We need the visible outer cover of a round mopping robot, 100,000 a year; heights are from the floor, radii from the centre. It drops over a base rim of 97 mm radius at 20 mm and onto four towers at 84 mm radius on the diagonals, with 5.8 mm collars, 1.5 mm deep, over tops at 40 mm, and 2.6 mm screws reaching 8 mm above those; at the front it must hold down a 9 mm wide jack whose top is at 31 mm, and a pad's elastic grips it at 18 to 24 mm, where it should measure about 199.5 mm across. It carries a top panel (flange 76.6 mm radius, underside at 50 mm, 2 mm thick, 2.4 mm pegs at 74.2 mm radius left, right and front) and a ring (89 mm radius, underside at 52 mm, eight 7 mm hooks catching at 41.5 mm, 78 mm out and 30 mm either side of each axis), under a 100 N hand.

The cover needs a clean face, accurate seats and many small features at 100,000 a year, so it is one ABS moulding with 2 mm walls.

The side wall leans in by 3°, from 100 mm radius at the rim to 98.2 mm at the top. That frees it from the mould, and gives the elastic a slight bias upward. It doesn't climb by itself, as tan 3° is only 0.05 and its friction on ABS about 0.3: it stays where a hand pulls it up to.

Two stepped seats at 50 and 52 mm take the panel's flange and the ring with 0.6 mm of clearance a side. The ring's hooks pass through slots and catch under short walls that end at 41.65 mm.

Four 5.4 mm bosses enter the towers' collars, which centre the cover. Their 2.05 mm pilots are 10 mm deep for 8 mm of screw.

The jack's notch is 9.5 mm wide and open at the rim, which lets the cover come straight down. A rib ends 0.3 mm above the jack and keeps it in place.

CAD program (CadQuery, mm):

```python
"""Shell."""

import math
import cadquery as cq

WALL = 2
THIN = 1.6
RIB_DRAFT = 0.6
PLAY = 0.2  # running and slip fits in mouldings, on the diameter
END_PLAY = 0.3  # over the jack
GAP = 0.6  # round the large mouldings, a side
LEAD = 0.3  # lead-in chamfers
BIG = dict(pilot=2.05, boss=5.4)
SHELL_R, SHELL_Z = 100, 16
EDGE_R, EDGE_Z, EDGE_ROUND = 98.2, 50.2, 1.6
SHOULDER_Z, SHOULDER_CROWN = 53.7, 0.4
SEAM_Y, SEAM_W, SEAM_DEPTH, SEAM_STEP = -16.5, 1.6, 0.9, 0.5
SEAT_Z, LEDGE_Z, LEDGE_R = 52, 50, 71  # seats of the ring and the panel
TOWER_R = 84
TOWER_Z = 40
RING_R = 89
FLANGE_R = 76.6
PEG_D, PEG_R, PEG_ANGLES = 2.4, 74.2, (0, 180, 270)  # clock the panel
HOOK_W = 7
LATCH_PLAY = 0.15
RING_HOOK = (78, 30)
RING_CATCH_Z = 41.5
HOOK_SLOT = 2.4
JACK_W = 9
JACK_H = 11
JACK_Y = -99
JACK_WALL_Y = -89.5
RIM_Z = 20


def polar(angle, x, y=0):
    """The place at (x, y), turned about the shell's axis."""
    return cq.Location((0, 0, 0), (0, 0, 1), angle) * cq.Location((x, y, 0))


TOWERS = [polar(45 + 90 * k, TOWER_R) for k in range(4)]
RING_HOOKS = [polar(90 * k, RING_HOOK[0], side * RING_HOOK[1]) for k in range(4) for side in (1, -1)]
PEGS = [polar(angle, PEG_R) for angle in PEG_ANGLES]
JACK_TOP = RIM_Z + JACK_H + END_PLAY


def placed(body, places):
    """Copies of a body at all the places."""
    return cq.Workplane(obj=cq.Compound.makeCompound([body.val().moved(place) for place in places]))


def lean(height, angle=RIB_DRAFT):
    """How far a drafted wall leans over that height."""
    return abs(height) * math.tan(math.radians(angle))


def turned(*points, rounds=()):
    """A body of revolution through (radius, height) points; rounds: (point's number, radius)."""
    section = cq.Sketch().polygon([*points, points[0]])
    for k, radius in rounds:
        section = section.reset().vertices(cq.selectors.NearestToPointSelector((*points[k], 0))).fillet(radius)
    return cq.Workplane("XZ").placeSketch(section.reset()).revolve(360, (0, 0, 0), (0, 1, 0))


def boss(screw, root, tip):
    """A drafted screw boss with a radius at its root."""
    r, foot, under = screw["boss"] / 2, screw["boss"] / 2 + lean(tip - root), root - math.copysign(0.2, tip - root)
    return turned((0, under), (foot + 0.6, under), (foot + 0.6, root), (foot, root), (r, tip), (0, tip), rounds=[(3, 0.5)])


def bore(d, mouth, floor, lead=LEAD):
    """A cored hole with a lead-in at its mouth."""
    return turned((0, mouth), (d / 2 + lead, mouth), (d / 2, mouth + math.copysign(lead, floor - mouth)), (d / 2, floor), (0, floor))


def pilot(screw, mouth, floor):
    """A drafted pilot hole for a thread-forming screw."""
    r, taper = screw["pilot"] / 2, lean(floor - mouth) / 2
    return turned((0, mouth), (r + taper + LEAD, mouth), (r + taper, mouth + math.copysign(LEAD, floor - mouth)), (r - taper, floor), (0, floor))


def block(length, width, root, tip, angle=RIB_DRAFT):
    """A drafted block or rib, length x width at its root."""
    return cq.Workplane("XY", origin=(0, 0, root)).rect(length, width).extrude(tip - root, taper=angle)


def shell_outside(drop):
    """Side wall and crowned shoulder, the shoulder lowered by drop."""
    edge, inner = (EDGE_R + drop * (SHELL_R - EDGE_R) / (EDGE_Z - SHELL_Z), EDGE_Z - drop), (RING_R, SHOULDER_Z - drop)
    outline = (
        cq.Workplane("XY")
        .moveTo(*inner)
        .sagittaArc(edge, SHOULDER_CROWN)
        .lineTo(SHELL_R, SHELL_Z)
        .lineTo(0, SHELL_Z)
        .lineTo(0, inner[1])
        .close()
    )
    section = (
        cq.Sketch()
        .face(outline.val())
        .vertices(cq.selectors.NearestToPointSelector((*edge, 0)))
        .fillet(EDGE_ROUND)
        .reset()
    )
    return cq.Workplane("XZ").placeSketch(section).revolve(360, (0, 0, 0), (0, 1, 0))


def jack_window():
    """The notch in the side wall, open to the rim."""
    return block(JACK_W + 0.5, 6, SHELL_Z, JACK_TOP).translate((0, JACK_Y, 0))


under = SEAT_Z - WALL

# the shoulder stands a little higher ahead of its two seams than behind them
shell = cq.Workplane("XY")
for drop, y0, y1 in (
    (0, -SHELL_R - 1, SEAM_Y - SEAM_W / 2),
    (SEAM_DEPTH, SEAM_Y - SEAM_W / 2, SEAM_Y + SEAM_W / 2),
    (SEAM_STEP, SEAM_Y + SEAM_W / 2, SHELL_R + 1),
):
    slab = cq.Workplane("XY", origin=(0, y0, 0)).box(2 * SHELL_R + 2, y1 - y0, SHOULDER_Z + 5, centered=(True, False, False))
    part = shell_outside(drop).intersect(slab)
    shell = shell.union(part, clean=False) if shell.solids().size() else part

shell = shell.cut(
    turned(
        (0, SHELL_Z),
        (SHELL_R - WALL, SHELL_Z),
        (EDGE_R - WALL + 0.1, EDGE_Z - 1.3),
        (RING_R + 4.6, under),
        (FLANGE_R + GAP + WALL + 0.2, under),
        (FLANGE_R + GAP + WALL - 0.2, LEDGE_Z - WALL),
        (0, LEDGE_Z - WALL),
        rounds=[(2, 1), (3, 2), (4, 0.6)],
    ),
    clean=False,
)

# seats for the ring and the panel's flange
shell = shell.cut(
    turned(
        (0, LEDGE_Z - WALL),
        (LEDGE_R, LEDGE_Z - WALL),
        (LEDGE_R, LEDGE_Z),
        (FLANGE_R + GAP, LEDGE_Z),
        (FLANGE_R + GAP + 0.2, SEAT_Z),
        (RING_R + GAP, SEAT_Z),
        (RING_R + GAP + 0.1, SHOULDER_Z + 1),
        (0, SHOULDER_Z + 1),
    ),
    clean=False,
)
shell = shell.cut(placed(bore(PEG_D + PLAY, LEDGE_Z, LEDGE_Z - WALL), PEGS), clean=False)

hook = block(THIN, HOOK_W + 1, under, RING_CATCH_Z + LATCH_PLAY).translate((0.1 + THIN / 2, 0, 0))
slot = cq.Workplane("XY", origin=(0.1 - HOOK_SLOT / 2, 0, under)).box(HOOK_SLOT, HOOK_W + 1, WALL, centered=(True, True, False))
shell = shell.union(placed(hook, RING_HOOKS), clean=False).cut(placed(slot, RING_HOOKS), clean=False)

shell = shell.union(placed(boss(BIG, under, TOWER_Z), TOWERS), clean=False)
shell = shell.cut(placed(pilot(BIG, TOWER_Z, under), TOWERS), clean=False)
shell = shell.cut(jack_window(), clean=False)

# the rib that holds the jack down
rib = (
    cq.Workplane("YZ")
    .polyline(
        [
            (-EDGE_R + 0.4, JACK_TOP),
            (JACK_WALL_Y, JACK_TOP),
            (JACK_WALL_Y + 2, under + 0.5),
            (-RING_R - 4, under + 0.5),
            (-EDGE_R + 1, EDGE_Z - 1),
        ]
    )
    .close()
    .extrude(WALL, both=True)
)
shell = shell.union(rib.intersect(block(1.4, 30, under + 1, JACK_TOP).translate((0, JACK_WALL_Y, 0))), clean=False)

result = shell
```
